An operator lays a painted aluminium phone shell in your nest by hand, every 15 s or so, and takes it out again after a robot has glued its edge from above.

The shell measures 133.6 × 75.6 × 5 mm, with 8 mm corner radii, and weighs 60 g. It isn't clamped and may lie at most 0.25 mm off centre in either direction.

The nest sits on a 10 mm carriage plate. From the nest's centre, the plate has M5 threads at ±47 mm across and ±60 mm along, and two 6 mm pins at ±62 mm along, 7 mm high. There is room for 60 mm to one side and 93 mm to the front. The carriage accelerates at 5 m/s². We make 120 a year, and new ones for each shell type.

The nest must not scratch the shell's paint, so it is made of phenolic laminate, which is softer than the shell's metal and mills cleanly. New shell types then need only a new program for the mill. But the paint is softer than the metal too, and sharp edges where the finger slot cuts the pocket's floor and walls could still scratch it, so these are rounded to 0.5 mm.

The pocket is 134 × 76 mm and lets the shell lie 0.2 mm off centre each way. It is 8 mm deep, so the 5 mm shell lies 3 mm below the rim and can't slide out as the carriage starts. A 2 mm lead-in, 1.15 mm wider on each side, catches the shell.

A 40 mm wide slot runs across the nest, 7 mm deeper than the pocket, so that fingers get under the shell's long edges.

The block is 160 × 110 × 22 mm. Its pins sit 18 mm from the ends, three diameters, because laminate splits near edges. One goes in a round hole, the other in a slot. M5 × 20 screws, sunk 10 mm, leave 8 mm in the plate.

CAD program (build123d, mm):

```python
"""Fixture."""

from build123d import *

CLEAR = {3: 3.4, 4: 4.5, 5: 5.5, 6: 6.6, 8: 9, 10: 11, 12: 13.5}
SINK = {3: 6.5, 4: 8, 5: 10, 6: 11, 8: 15, 10: 18, 12: 22}  # counterbores and spot faces
DOWEL_SLOT, DOWEL_PLAY = 1, 0.02  # the second hole of a pair of dowels is a slot, so much longer and wider than the round one
FIXTURE = (110, 160, 22)
FIXTURE_POCKET = (76, 134, 8)
FIXTURE_SCREWS = (94, 120)
FIXTURE_DOWELS = 124
FINGER_SLOT, POCKET_LEAD = (40, 15), (1.15, 2)  # the slot runs under the workpiece, and the rim leads it in at 30 degrees
SLOT_EDGE = 0.5  # rounds the edges that the slot leaves in the pocket, which would scratch the workpiece's paint
ORIGIN = Location()
CUT = Mode.SUBTRACT


def circle_of(pcd, angles, at=ORIGIN):
    """Places on a bolt circle: at the given angles, or so many evenly."""
    angles = [360 * k / angles for k in range(angles)] if isinstance(angles, int) else angles
    return [at * Rot(0, 0, a) * Pos(pcd / 2, 0, 0) for a in angles]


def grid_of(w, h, at=ORIGIN):
    return [at * Pos(x, y, 0) for x in sorted({-w / 2, w / 2}) for y in sorted({-h / 2, h / 2})]


def raised(places, z):
    return [p * Pos(0, 0, z) for p in places]


def block(x, y, z, mode=Mode.ADD):
    """A box; each size is (from, to), or a width about the origin."""
    spans = [sorted(s) if isinstance(s, tuple) else (-s / 2, s / 2) for s in (x, y, z)]
    with Locations(tuple(a for a, b in spans)):
        Box(*(b - a for a, b in spans), align=Align.MIN, mode=mode)


def rod(d, z0, z1, at=ORIGIN, mode=Mode.ADD):
    """A cylinder along z of one place, or of each of a list."""
    with Locations(*raised(at if isinstance(at, list) else [at], (z0 + z1) / 2)):
        Cylinder(d / 2, abs(z1 - z0), mode=mode)


def holes(places, d, depth):
    rod(d, 0, -depth, places, CUT)


def counterbored(places, m, through, sink):
    holes(places, CLEAR[m], through)
    holes(places, SINK[m], sink)


def slab(w, h, r, z0, z1, at=ORIGIN, mode=Mode.ADD):
    """A rectangle with round corners, extruded."""
    with BuildSketch(Plane(at).offset(min(z0, z1))) as outline:
        RectangleRounded(w, h, r)
    extrude(outline.sketch, abs(z1 - z0), mode=mode)


def dowel_slot(d, at):
    """It lies along x of its place, toward the other dowel, and so only stops the turn."""
    with BuildSketch() as slot:
        SlotOverall(d + DOWEL_SLOT, d + DOWEL_PLAY)
    return slot.sketch.moved(at)


def dowel_holes(places, d, length):
    """A reamed hole and a slot, along z of two places."""
    rod(d, 0, length, places[0], CUT)
    extrude(dowel_slot(d, places[1]), length, dir=Plane(places[1]).z_dir, mode=CUT)


def fixture_dowels(at=ORIGIN):
    return circle_of(FIXTURE_DOWELS, (90, 270), at)


lead_in = True

(w, length, h), (a, b, depth), (wider, lead) = FIXTURE, FIXTURE_POCKET, POCKET_LEAD
with BuildPart() as fixture:
    slab(w, length, 4, 0, h)
    slab(a, b, 7, h - depth, h, mode=CUT)
    if lead_in:
        for z, more in ((h - lead, 0), (h, wider)):
            with BuildSketch(Plane.XY.offset(z)):
                RectangleRounded(a + 2 * more, b + 2 * more, 7 + more)
        loft(ruled=True, mode=CUT)
    block(w, FINGER_SLOT[0], (h - FINGER_SLOT[1], h), CUT)
    fillet([e for e in fixture.edges() if abs(abs(e.center().Y) - FINGER_SLOT[0] / 2) < 0.01 and abs(e.center().X) < a / 2 + wider and e.center().Z > h - depth - 1], SLOT_EDGE)
    counterbored(grid_of(*FIXTURE_SCREWS, Pos(0, 0, h)), 5, h, 10)
    dowel_holes(fixture_dowels(), 6.05, 10)

result = fixture.part
```
